To set a positioner's tilt to zero, a fitter pushes an 11.97 mm pin, parallel to the tilt axis, through a bush on the swinging bracket and into this fixed block, which must hold the angle to 0.05° although the welded frame may be 1.5 mm out sideways. Measured from the tilt axis, the pin lies 97 mm across and 101 mm down; the block bears on a 10 mm side wall whose inner face is 120 mm across, with 6.6 mm holes 115 and 87 mm down and 6 mm reamed holes 16 mm behind them. The bush ends 16 mm ahead of the first pair of holes, the pin reaches 36 mm past it, the bracket's stop lugs sweep a radius of 120 mm, and the tilt reducer, 222 mm across, slides in along the tilt axis past the fitted block; the cell is dusty, the load is hand force only, and 60 are needed a year.

The pin has to fix one direction and leave the other free. A level slot, 12 mm wide and 15 mm long, does that: it sets the height and forgives 1.5 mm each way across. With 0.03 mm between pin and slot, the slot's share of the error at a 97 mm lever is ±0.009°.

The block is milled from C45, 46 × 36 × 48 mm. It starts 4 mm behind the bush, so the pin enters it by 32 mm. Two M6 threads pull it to the wall, and two 6 mm dowels keep its place when it is taken off.

A square upper inner corner would lie 107 mm from the tilt axis, in the way of the lugs and the reducer. Cutting it off by 23 mm leaves 123 mm. The slot's front edge is chamfered 0.5 mm, and slot and seat are masked from the powder coat.

The model, in CadQuery:

```python
"""Index block. Takes the zeroing pin behind the swinging bracket's bush, and no other load. The face on +x is dowelled to the side wall.

The origin is the middle of the slot, 97 mm across and 101 mm down from the tilt axis; y runs to the rear, z up.
Places on the wall count y from the machine's origin and z from the floor: there the bush ends at y = 134, and the tilt axis lies at z = 404.
"""

import cadquery as cq

LEAD_IN = 0.5                   # chamfer at bores and spigots
PITCH = {3: 0.5, 5: 0.8, 6: 1.0, 8: 1.25, 10: 1.5}
TAP_DRILL = {3: 2.5, 5: 4.2, 6: 5.0, 8: 6.8, 10: 8.5}
SMALL_DOWEL_D, DOWEL_IN_PLATE = 6, 6                   # ISO 2338, and how far it enters the side wall
INNER_X = 120                   # inner faces of the side walls
PIN_D = 12
TAB_BUSH = (97, 303)
PIN_SLOT_L = 15
BLOCK_W, BLOCK_T, BLOCK_H = 2 * (INNER_X - TAB_BUSH[0]), 36, 48
BLOCK_Y, BLOCK_CORNER = 156, 23                        # the cut corner lets the reducer and the stop lugs pass
BLOCK_SCREW_Y, BLOCK_SCREW_PITCH = 150, 28
BLOCK_THREAD = 18
BLOCK_DOWEL_Y = 166
BLOCK_DOWEL_L = 16


def blind_thread(places, d, depth):
    """Cuts a tapped blind hole at each current location: the thread, and three pitches of drilled hole under it."""
    return places.cboreHole(TAP_DRILL[d], d, depth, depth + 3 * PITCH[d])


BLOCK_SCREWS, BLOCK_DOWELS = [[(y, TAB_BUSH[1] + side * BLOCK_SCREW_PITCH / 2) for side in (-1, 1)] for y in (BLOCK_SCREW_Y, BLOCK_DOWEL_Y)]
BLOCK_CORNERS = [
    (-BLOCK_W / 2, -BLOCK_H / 2),
    (BLOCK_W / 2, -BLOCK_H / 2),
    (BLOCK_W / 2, BLOCK_H / 2),
    (-BLOCK_W / 2 + BLOCK_CORNER, BLOCK_H / 2),
    (-BLOCK_W / 2, BLOCK_H / 2 - BLOCK_CORNER),
]

# The index block's face to the side wall; places on it are given as on that wall.
block_wall_face = cq.Workplane("YZ", origin=(BLOCK_W / 2, -BLOCK_Y, -TAB_BUSH[1]))

block = (
    cq.Workplane("XZ")
    .polyline(BLOCK_CORNERS).close()
    .extrude(BLOCK_T / 2, both=True)
    .moveTo(0, 0)
    .slot2D(PIN_SLOT_L, PIN_D)
    .cutThruAll()
)
block = (
    block.faces("<Y")
    .wires(cq.selectors.LengthNthSelector(0))
    .edges()
    .chamfer(LEAD_IN)
)
block = blind_thread(block.copyWorkplane(block_wall_face).pushPoints(BLOCK_SCREWS), 6, BLOCK_THREAD)
block = (
    block.copyWorkplane(block_wall_face)
    .pushPoints(BLOCK_DOWELS)
    .hole(SMALL_DOWEL_D, BLOCK_DOWEL_L - DOWEL_IN_PLATE)
)

result = block
```
